On top of a camera drone, a flight pack of 62 x 138 x 48 mm and 820 g lies on a soft pad, 54 mm wide and 4 mm thick, and needs a firm deck under it that one person can strap it to. The deck stands on four M3 standoffs, 5.5 mm across flats, at (±25, ±43.3) mm from its centre, with the pack's length along y, and two straps 15 mm wide and 1.2 mm thick go round deck and pack at y = ±55 mm. A landing at 3 g presses on it with 24 N; 300 are needed a year, and they should add as little weight as possible at that height.

A landing load of 24 N on four supports is small, so weight and a secure strap decide the shape. The deck is routed from 2 mm G10 laminate, 62 mm wide like the pack and 136 mm long.

At each strap the edge is cut back 4 mm over a length of 19 mm. The 15 mm strap lies in this notch with 2 mm to spare on each side, so it cannot creep along the deck.

Three windows of 26 x 28 mm take weight out of the middle and leave 12 mm ribs between them. Their 5 mm corners suit the cutter. The four 3.2 mm screw holes lie in the solid bands beside the windows, where the standoffs carry the load.

The model, in OpenSCAD:

```openscad
// Battery deck.

$fn = 96;

CLEAR_3 = 3.2;  // clearance drill
PLATE = 2;
CORNER = 2;  // least inside radius of routed and milled outlines
FOLD = 60;
PIVOT_R = 50;
PIVOT_X = PIVOT_R * cos(FOLD);
PIVOT_Y = PIVOT_R * sin(FOLD);
BATTERY = [62, 138, 48];
STRAP_Y = 55;
STRAP_W = 15;
DECK_L = 136;

function four(x, y) = [[x, y], [-x, y], [-x, -y], [x, -y]];

PIVOT_SPOTS = four(PIVOT_X, PIVOT_Y);

// Round holes, to be cut from an outline.
module holes(spots, d) {
    for (p = spots)
        translate(p) circle(d = d);
}

module rounded_rectangle(w, h, r) {
    offset(r = r) square([w - 2 * r, h - 2 * r], center = true);
}

module flat(thickness = PLATE) {
    linear_extrude(height = thickness, center = true) children();
}

module deck() {
    difference() {
        // round the sharp outer corners
        offset(r = 1) offset(delta = -1)
            difference() {
                square([BATTERY[0], DECK_L], center = true);
                for (p = four(BATTERY[0] / 2, STRAP_Y))
                    translate(p) rounded_rectangle(8, STRAP_W + 4, CORNER);  // the straps lie in these
            }
        for (y = [-40, 0, 40])
            translate([0, y]) rounded_rectangle(26, 28, 5);
        holes(PIVOT_SPOTS, CLEAR_3);
    }
}

flat() deck();
```
